A compass hangs from a jacket or pack by this clip. Its one fixed neighbour is a split ring, 12.5 mm outside and 10.7 inside, of two 0.9 wires side by side, which must swing freely at one end of the clip. At the other end it takes zip pulls, rings or cords up to 3.5 thick, which push their own way in, and lets them out under a fingertip press of no more than 12 N. A steady pull of 50 N runs from the ring to whatever the clip hangs on. It lies close to a compass needle, so it should hold no steel, and it must cost little: 100,000 a year, for outdoor use from -20 to +50 °C.

Low cost and no steel point to a single moulding whose gate is its own spring. Acetal stands repeated bending well. The clip is 33 long, 13 wide and 4.6 thick, parted in its middle plane.

The gate is a leaf 12 long, tapered from 0.9 to 0.65 so that it bends evenly. It swings inward to a gap of 4.1, at an estimated 4.5 N near its tip and 9.6 N at its middle. The hook's nose stops it from opening outward. It is moulded 0.4 clear of the nose, so it has no preload.

The back alone takes the pull. It is a band 1.6 thick with an inner web that deepens from 2 to 3 toward the hook, where the lever is longest. At 50 N it reaches an estimated 30 to 35 MPa, against a yield of about 65 at room temperature and about 50 at +50 °C. A web of only 0.8 to 1.8 would let it reach 56 MPa, which is too much at +50 °C. The deeper web still clears the open gate by about 2. Creep under a long pull at +50 °C has still to be tested. The sides of the 7.1 eye carry a direct stress of only 50 / (2 × 1.75 × 3) = 5 MPa, but the ring also bends the eye, so its strength has to be tested.

CAD program (CadQuery, mm):

```python
"""Snap clip."""

from math import asin, cos, degrees, radians, sin
import cadquery as cq

EYE_R, EYE_BORE, EYE_T, NECK_ANGLE = 5.3, 7.1, 3, 55
HEEL_X, HEEL_R, HEEL_ANGLE = 10, 4.3, 145  # the gate leaves the heel at this angle
HOOK_X, HOOK_R, NOSE_L, NOSE_T = 21, 6.6, 2.3, 1  # a short, tapered nose leaves the gate more length to bend in
BAND, CLIP_T, CLIP_EDGE = 1.6, 4.6, 0.2
WEB_HEEL, WEB_HOOK, WEB_T = 2, 3, 3.4  # the web deepens toward the hook, so that the back alone bears a pull, at 50 C too
GATE_ROOT = (8.5, 2.9)
GATE_TIP = (20.5, 4.6)
GATE_T, GATE_TIP_T, GATE_TAPER = 0.9, 0.65, 0.4  # a smooth, slim leaf, tapered over this share of its length so that it bends evenly
SEAM_W = 0.2
BACK = 270 - degrees(asin((HOOK_R - HEEL_R) / (HOOK_X - HEEL_X)))  # where the straight back leaves the heel and the hook


def on_arc(x, radius, angle):
    """Point at an angle on a circle centred on the x axis."""
    return (x + radius * cos(radians(angle)), radius * sin(radians(angle)))


heel, hook, nose = HEEL_R - BAND, HOOK_R - BAND, HOOK_X - NOSE_L
gate_root, gate_tip = cq.Vector(*GATE_ROOT), cq.Vector(*GATE_TIP)
along = (gate_tip - gate_root).normalized()
across = cq.Vector(-along.y, along.x, 0)
rear_root = gate_root - across * GATE_T
rear_knee = gate_root + (gate_tip - gate_root) * GATE_TAPER - across * GATE_TIP_T
rear_tip = gate_tip - across * GATE_TIP_T

# one band: nose, hook, back, heel and gate
clip = (
    cq.Workplane("XY")
    .moveTo(HEEL_X - heel, 0)
    .threePointArc(on_arc(HEEL_X, heel, (180 + BACK) / 2), on_arc(HEEL_X, heel, BACK))
    .lineTo(*on_arc(HOOK_X, hook, BACK))
    .threePointArc(on_arc(HOOK_X, hook, (BACK + 450) / 2), (HOOK_X, hook))
    .tangentArcPoint((nose, HOOK_R - NOSE_T), relative=False)
    .threePointArc((nose - NOSE_T / 2, HOOK_R - NOSE_T / 2), (nose, HOOK_R))
    .lineTo(HOOK_X, HOOK_R)
    .threePointArc(on_arc(HOOK_X, HOOK_R, (BACK + 450) / 2), on_arc(HOOK_X, HOOK_R, BACK))
    .lineTo(*on_arc(HEEL_X, HEEL_R, BACK))
    .threePointArc(
        on_arc(HEEL_X, HEEL_R, (HEEL_ANGLE + BACK) / 2), on_arc(HEEL_X, HEEL_R, HEEL_ANGLE)
    )
    .spline(
        [GATE_ROOT],
        tangents=[(sin(radians(HEEL_ANGLE)), -cos(radians(HEEL_ANGLE))), along],
        includeCurrent=True,
    )
    .lineTo(*GATE_TIP)
    .tangentArcPoint((rear_tip.x, rear_tip.y), relative=False)
    .lineTo(rear_knee.x, rear_knee.y)
    .lineTo(rear_root.x, rear_root.y)
    .spline(
        [(HEEL_X - heel, 0)],
        tangents=[(rear_root - rear_knee).normalized(), (0, -1)],
        includeCurrent=True,
    )
    .close()
    .extrude(CLIP_T / 2, both=True)
    .faces("|Z")
    .edges()
    .fillet(CLIP_EDGE)
)

# web inside the back, running out at the heel and at the hook's end
crest_heel = cq.Vector(HEEL_X, WEB_HEEL - heel, 0)
crest_hook = cq.Vector(HOOK_X, WEB_HOOK - hook, 0)
heel_end = cq.Edge.makeTangentArc(
    crest_heel, (crest_heel - crest_hook).normalized(), cq.Vector(HEEL_X - heel, 0, 0)
)
web = (
    cq.Workplane("XY")
    .moveTo(crest_heel.x, crest_heel.y)
    .lineTo(crest_hook.x, crest_hook.y)
    .tangentArcPoint((HOOK_X + hook, 0), relative=False)
    .threePointArc(on_arc(HOOK_X, hook, (BACK + 360) / 2), on_arc(HOOK_X, hook, BACK))
    .lineTo(*on_arc(HEEL_X, heel, BACK))
    .threePointArc(on_arc(HEEL_X, heel, (180 + BACK) / 2), (HEEL_X - heel, 0))
    .newObject([heel_end])
    .toPending()
    .wire()
    .extrude(WEB_T / 2, both=True)
)

# eye and neck
eye = (
    cq.Workplane("XY")
    .moveTo(-EYE_R, 0)
    .threePointArc(on_arc(0, EYE_R, (180 + NECK_ANGLE) / 2), on_arc(0, EYE_R, NECK_ANGLE))
    .tangentArcPoint(on_arc(HEEL_X, HEEL_R - 0.4, 137), relative=False)
    .threePointArc(on_arc(HEEL_X, HEEL_R - 0.4, 158.5), (HEEL_X - HEEL_R + 0.4, 0))
    .mirrorX()
    .extrude(EYE_T / 2, both=True)
    .cut(cq.Workplane("XY").circle(EYE_BORE / 2).extrude(EYE_T, both=True))
    .faces("|Z")
    .edges()
    .fillet(CLIP_EDGE)
)
seam = cq.Workplane("XY").box(EYE_R, SEAM_W, SEAM_W).rotate((0, 0, 0), (1, 0, 0), 45)
for side in (1, -1):
    eye = eye.cut(seam.translate((-EYE_R, 0, side * EYE_T / 2)))  # seam across the eye

result = clip.union(web).union(eye)
```
